On a robot's arm, an 8.5 mm cable bundle enters a 50 mm tube through a slot and leaves it again through a second one. Each slot needs a cover that leads the cable in along the tube, keeps rain out and takes the pull when the arm swings. The slot is 11 mm wide and 28 mm long. Beside it the tube has two M3 threads, 33° to either side of the slot's middle and 7 mm from the end where the cable arrives. The cable passes through a rubber bush made for an 11 mm hole, with a 14 mm flange. A clamp leaves 17 mm of free tube before the slot, and the neighbouring cover 7 mm behind it. The robot has two, so 80 are made a year.

This is a curved saddle with a hollow arch on it, awkward to mill and too few for a mould. I print it from PA12 powder, which needs neither supports nor draft.

The bush's hole lies 7.5 mm above the tube. Its 14 mm flange then clears the tube by 0.5 mm, and the cable comes in nearly flat. The front wall is 3.5 mm thick to hold the bush; the rest of the arch has 2 mm walls and is 16 mm wide. Its roof falls toward the tail and guides the cable down into the slot.

At 48 mm long, the hood starts 14 mm before the slot and ends 6 mm behind it, inside both limits. The foot is 2.5 mm thick, follows the 50 mm tube and widens to about 40 mm at the two screws. It is bedded in sealant, so the saddle needs no gasket groove.

CAD program (OpenSCAD, mm):

```openscad
// Upper arm hood. y = 0 is its front, 14 mm before the slot, and z counts outward from the tube's axis.

$fn = 180;
eps = 0.01;

CLEAR_3 = 3.4;
GROMMET_D = 11;
LOWER_TUBE = [50, 2.4];
HOOD_L = 48;
HOOD_W = 16;
HOOD_WALL = 2;
HOOD_FRONT = 3.5;
HOOD_RISE = 7.5;
HOOD_KNEE = 19;
HOOD_FOOT = [38, 2.5];
HOOD_SCREWS = [57, 123];
HOOD_SCREWS_Y = 21;

function polar(r, angle, about = [0, 0]) = about + r * [cos(angle), sin(angle)];
function unit(v) = v / norm(v);
function xy(p) = [p[0], p[1]];

// The points of one convex corner, rounded to a size.
function corner(before, p, after, size) =
    let (a = unit(before - p), b = unit(after - p),
         half = acos(a * b) / 2,
         centre = p + unit(a + b) * size / sin(half),
         start = p + a * size / tan(half) - centre,
         from = atan2(start[1], start[0]),
         sweep = 180 - 2 * half,
         steps = ceil($fn * sweep / 360))
    [for (i = [0:steps]) polar(size, from + sweep * i / steps, centre)];

// A convex outline through [u, v] or [u, v, size], given anticlockwise; a size rounds that corner.
module outline(points) {
    n = len(points);
    polygon([
        for (i = [0:n - 1])
            let (p = points[i])
            each len(p) > 2
                ? corner(xy(points[(i + n - 1) % n]), xy(p), xy(points[(i + 1) % n]), p[2])
                : [p]
    ]);
}

// Extrudes an (x, z) sketch along y, between two levels.
module pad_y(start, end) {
    translate([0, end, 0])
        rotate([90, 0, 0])
            linear_extrude(end - start)
                children();
}

module radial_holes(d, angles, y, inner, outer) {
    for (angle = angles)
        translate([0, y, 0])
            rotate([0, 90 - angle, 0])
                translate([0, 0, inner])
                    cylinder(d = d, h = outer - inner);
}

// A hood's outside or, inset by its wall, the room in it. Its roof falls toward the tail.
module hood_arch(r, inset, front) {
    half = HOOD_W / 2 - inset;
    axis = r + HOOD_RISE;
    tail = HOOD_L - 1 - 2 * inset;
    high = axis + half + 1;
    intersection() {
        pad_y(front, HOOD_L)
            hull() {
                circle(half);
                translate([0, axis]) circle(half);
            }
        rotate([90, 0, 90])
            linear_extrude(2 * HOOD_W, center = true)
                outline([
                    [-1, 0], [tail, 0],
                    [tail, r + HOOD_FOOT[1] + 0.5 - inset / 2],
                    [HOOD_KNEE - inset / 2, high, 20],
                    [-1, high]
                ]);
    }
}

// It leads the cable flat into a tube, and carries the grommet that seals and grips it
module cable_hood(size) {
    r = size[0] / 2;
    width = HOOD_FOOT[0];
    thick = HOOD_FOOT[1];
    bottom = r * sin(HOOD_SCREWS[0] - 13);
    difference() {
        union() {
            intersection() {
                pad_y(0, HOOD_L) circle(r + thick);
                translate([0, 0, bottom])
                    linear_extrude(2 * r - bottom)
                        outline([
                            [-HOOD_W / 2 - 3, 0, 3],
                            [HOOD_W / 2 + 3, 0, 3],
                            [width / 2 + 2, HOOD_SCREWS_Y, 12],
                            [HOOD_W / 2 + 3, HOOD_L, 3],
                            [-HOOD_W / 2 - 3, HOOD_L, 3],
                            [-width / 2 - 2, HOOD_SCREWS_Y, 12]
                        ]);
            }
            hood_arch(r, 0, 0);
        }
        hood_arch(r, HOOD_WALL, HOOD_FRONT);
        pad_y(-eps, HOOD_L + eps) circle(d = size[0]);
        pad_y(-eps, HOOD_FRONT + eps)
            translate([0, r + HOOD_RISE]) circle(d = GROMMET_D);
        radial_holes(CLEAR_3, HOOD_SCREWS, HOOD_SCREWS_Y, r - 1, r + thick + 1);
    }
}

cable_hood(LOWER_TUBE);
```
